- Rocking link between the front and middle wheels on one side of a field rover.
- Datum: its pivot axis, level and across the rover. The pivot pin is knurled in its middle, 14.09 mm thick there, and must turn with the bogie.
- It swings 30 degrees each way in a fork 43 mm wide inside, with a 1 mm shim on each side.
- A fixed 8 mm stop pin crosses the fork 15.5 mm from the datum, 51 degrees above level toward the rear, and ends the swing.
- Two 35 mm square aluminium struts run from it, 26 degrees down to the front and 30 degrees down to the rear. They begin 61 and 131 mm from the datum.
- Each strut has four M4 threads on both side faces, 24 x 20 mm apart, centred 19 mm from its end.
- An M4 x 45 tie bolt with a nut passes across the rear arm, 43 mm along it from the datum and 16 mm below its centre line.
- Worst moment at a strut's joint: 25 N m.
- Dust, stones, rain; two a year.

Two sockets at odd angles, a pivot and a stop slot would make an awkward weldment, and two a year never pay for a mould. Sintered PA12 gives the whole shape in one piece.

Nylon creeps under a screw head, so a tight screw there would soon be loose. Each strut screw therefore passes a brass limiter that stands on the strut, in an 11 mm pad. Eight screws at 2.5 kN, 15.6 mm from the joint's centre, hold 8 x 2,500 x 0.15 x 0.0156 = 47 N m by friction, against 25. The sockets are 35.6 mm wide, so the cheeks stay clear of the tube and the limiters alone touch it. The tie bolt across the rear arm has no limiter and will slacken as the nylon creeps; threadlocker keeps its nut on, and no sum here counts on it.

The body is 40.5 mm wide, which leaves 0.5 mm in the fork with its shims. Sintering scatters that width by about 0.3 mm, so 0.2 to 0.8 mm of play is left along the pin; one drawn at 40.8 mm could come out at 41.1 mm and jam by 0.1 mm. The front arm is an open channel and the long rear arm a closed box. Windows between 3 mm webs take weight out of both, and let sand fall through the rear one. An arc slot round the stop pin ends the swing.

The pivot pin is pressed in, with 0.09 mm to grip by. A sintered hole scatters by more than that, so in one sintered at 14 mm the pin could be loose. The hole is therefore sintered at 13.5 mm, as the model has it, and reamed to 14.

The model, in CadQuery:

```python
"""Bogie. Origin on its pin, which lies along z; x points to the rear and y up.
The front arm is an open channel and the rear arm a closed lattice box.
Each strut is held through eight limiters, whose friction on the tube bears 47 N m against 25; they press on their pads with 6 MPa."""

import math
import cadquery as cq

PIVOT_HEIGHT = 330
CLEARANCE = {2.5: 2.9, 3: 3.4, 4: 4.5, 5: 5.5, 6: 6.6, 8: 9}
LIMITER_BODY = {4: 7, 5: 8.5, 6: 10}
LIMITER_RIM = 1
STOP_PLAY = 0.4
LEG = 35
WHEEL_R = 80
FRONT_X = -330
MIDDLE_X = 47
KNEE_RISE, BOGIE_X, BOGIE_Z = 6, -125, 180  # BOGIE is this part's pin; the fork's leg comes down to it from KNEE, just above the rover's main pivot


def direction(a, b):
    """Angle from a to b."""
    return math.degrees(math.atan2(b[1] - a[1], b[0] - a[0]))


KNEE, BOGIE = (0, PIVOT_HEIGHT + KNEE_RISE), (BOGIE_X, BOGIE_Z)
SHORT_ANGLE = direction(KNEE, BOGIE)
FRONT_ANGLE = direction(BOGIE, (FRONT_X, WHEEL_R))
MIDDLE_ANGLE = direction(BOGIE, (MIDDLE_X, WHEEL_R))
SCREW_ALONG = 24
SCREW_ACROSS = 20
SCREW_LENGTH = 12
PLUG_LENGTH = 38
FRONT_JOINT = 80
MIDDLE_JOINT = 150
BOGIE_WIDTH, BOGIE_HALF, BOGIE_WALL, LATTICE_WEB, LATTICE_CELL = 40.5, 22, 6, 3, 19  # the width scatters by 0.3; fork and shims leave 41
BOGIE_SOCKET = LEG + 0.6  # tube and sintered socket scatter by 0.45 together; the limiters, not the cheeks, stand on the tube
BOGIE_PIN_CORE = 13.5  # as sintered; reamed to 14 for the pin's press fit
BOGIE_SWING = 30
BOGIE_STOP_R = 15.5
BOGIE_STOP_D = 8
SPOKED_WINDOW, BOGIE_TIE, BOGIE_PAD = (41, 17), (43, -16), 11
SIDES = (-1, 1)


def four(middle):
    """The screws of a leg joint."""
    return [(middle + u * SCREW_ALONG / 2, v * SCREW_ACROSS / 2) for u in SIDES for v in SIDES]


def polar(r, angle):
    return r * math.cos(math.radians(angle)), r * math.sin(math.radians(angle))


def along(angle, points):
    """Points given along and across a leg."""
    c, s = polar(1, angle)
    return [(x * c - y * s, x * s + y * c) for x, y in points]


def turned(tool, angle):
    """A tool drawn along x, turned about the pin."""
    return tool.rotate((0, 0, 0), (0, 0, 1), angle)


def room(x, y, length, width, height):
    """A box that starts at x and is centred on y."""
    return cq.Workplane("XY").box(length, width, height, centered=(False, True, True)).translate((x, y, 0))


def posts(points, d, bottom, top):
    return cq.Workplane("XY", origin=(0, 0, bottom)).pushPoints(points).circle(d / 2).extrude(top - bottom)


def stop_slot(r, middle, swing, pin, depth):
    """The arc slot in which a stop pin swings."""
    half = swing - math.degrees(STOP_PLAY / 2 / r)
    start, end = middle - half, middle + half
    inner, outer = r - (pin + STOP_PLAY) / 2, r + (pin + STOP_PLAY) / 2
    return (
        cq.Workplane("XY", origin=(0, 0, -depth))
        .moveTo(*polar(outer, start))
        .threePointArc(polar(outer, middle), polar(outer, end))
        .tangentArcPoint(polar(inner, end), relative=False)
        .threePointArc(polar(inner, middle), polar(inner, start))
        .tangentArcPoint(polar(outer, start), relative=False)
        .close()
        .extrude(2 * depth)
    )


def lattice(columns, rows, width, height, depth):
    """Four triangular windows round a cross in each cell."""
    cells = cq.Workplane("XY", origin=(0, 0, -depth))
    for turn in range(4):
        w, h = (width, height) if turn % 2 else (height, width)
        radius = w * h / 2 / (w + math.hypot(w, h))
        keep, middle = 1 - LATTICE_WEB / 2 / radius, h / 2 - radius
        corners = [(middle + (u - middle) * keep, v * keep) for u, v in ((0, 0), (h / 2, -w / 2), (h / 2, w / 2))]
        corners = along(90 * turn, corners)
        for x in columns:
            for y in rows:
                cells = cells.polyline([(x + u, y + v) for u, v in corners]).close()
    return cells.extrude(2 * depth)


BOGIE_SCREW_SEAT = LEG / 2 + SCREW_LENGTH - 6

half = BOGIE_WIDTH / 2
front_end, rear_end = FRONT_JOINT + PLUG_LENGTH / 2, MIDDLE_JOINT + PLUG_LENGTH / 2
front_seat, rear_seat = front_end - PLUG_LENGTH - 0.3, rear_end - PLUG_LENGTH - 0.3
socket, inside = BOGIE_SOCKET, BOGIE_WIDTH - 2 * BOGIE_WALL
columns, pad_top = [rear_seat - 2 - (k + 0.5) * LATTICE_CELL for k in range(5)], BOGIE_SCREW_SEAT - LIMITER_RIM

outline = cq.Sketch().circle(BOGIE_HALF)
for angle, length in ((FRONT_ANGLE, front_end), (MIDDLE_ANGLE, rear_end)):
    arm = cq.Location((0, 0, 0), (0, 0, 1), angle) * cq.Location((length / 2, 0, 0))
    outline = outline.push([arm]).rect(length, 2 * BOGIE_HALF).reset()
outline = outline.clean()

bogie = (
    cq.Workplane("XY", origin=(0, 0, -half))
    .placeSketch(outline)
    .extrude(BOGIE_WIDTH)
    .faces("<Z or >Z")
    .edges()
    .fillet(1.2)
)

spokes = cq.Workplane("XY", origin=(0, 0, -half)).circle(SPOKED_WINDOW[1]).circle(4.5).extrude(BOGIE_WIDTH)
for angle in range(0, 180, 45):
    spokes = spokes.cut(turned(cq.Workplane("XY").box(2 * BOGIE_HALF, LATTICE_WEB, 2 * BOGIE_WIDTH), angle))

for tool in (
    room(BOGIE_HALF, -4, front_end, 2 * BOGIE_HALF, inside),  # the front arm's top is at its -y
    room(front_seat, -socket / 2, front_end, 2 * socket, socket),
    room(front_seat, -LEG / 2 - BOGIE_HALF / 2, front_end, BOGIE_HALF, 2 * BOGIE_WIDTH),  # the cheeks step down to the strut's top
    spokes.translate((SPOKED_WINDOW[0], 0, 0)),
    lattice([FRONT_JOINT], [0], SCREW_ALONG, SCREW_ACROSS, half),
):
    bogie = bogie.cut(turned(tool, FRONT_ANGLE))

side_windows = lattice(columns, [0], LATTICE_CELL, inside, 4.5).rotate((0, 0, 0), (1, 0, 0), 90)
for tool in (
    room(BOGIE_HALF, 0, rear_end, socket, inside),
    room(rear_seat, 0, rear_end, socket, socket),
    lattice(columns, (-LATTICE_CELL / 2, LATTICE_CELL / 2), LATTICE_CELL, LATTICE_CELL - 1, half),
    side_windows.translate((0, -BOGIE_HALF, 0)),
    side_windows.translate((0, BOGIE_HALF, 0)),
):
    bogie = bogie.cut(turned(tool, MIDDLE_ANGLE))

tie = along(MIDDLE_ANGLE, [BOGIE_TIE])
screws = along(FRONT_ANGLE, four(FRONT_JOINT)) + along(MIDDLE_ANGLE, four(MIDDLE_JOINT))
bogie = (
    bogie.union(posts(tie, 9, -half, half))
    .cut(posts(tie, CLEARANCE[4], -half, half))
    .union(posts(screws, BOGIE_PAD, -pad_top, -socket / 2))
    .union(posts(screws, BOGIE_PAD, socket / 2, pad_top))
    .cut(posts(screws, LIMITER_BODY[4], -pad_top, pad_top))
    .cut(posts([(0, 0)], BOGIE_PIN_CORE, -half, half))
    .cut(stop_slot(BOGIE_STOP_R, SHORT_ANGLE + 180, BOGIE_SWING, BOGIE_STOP_D, half))
)

result = bogie
```
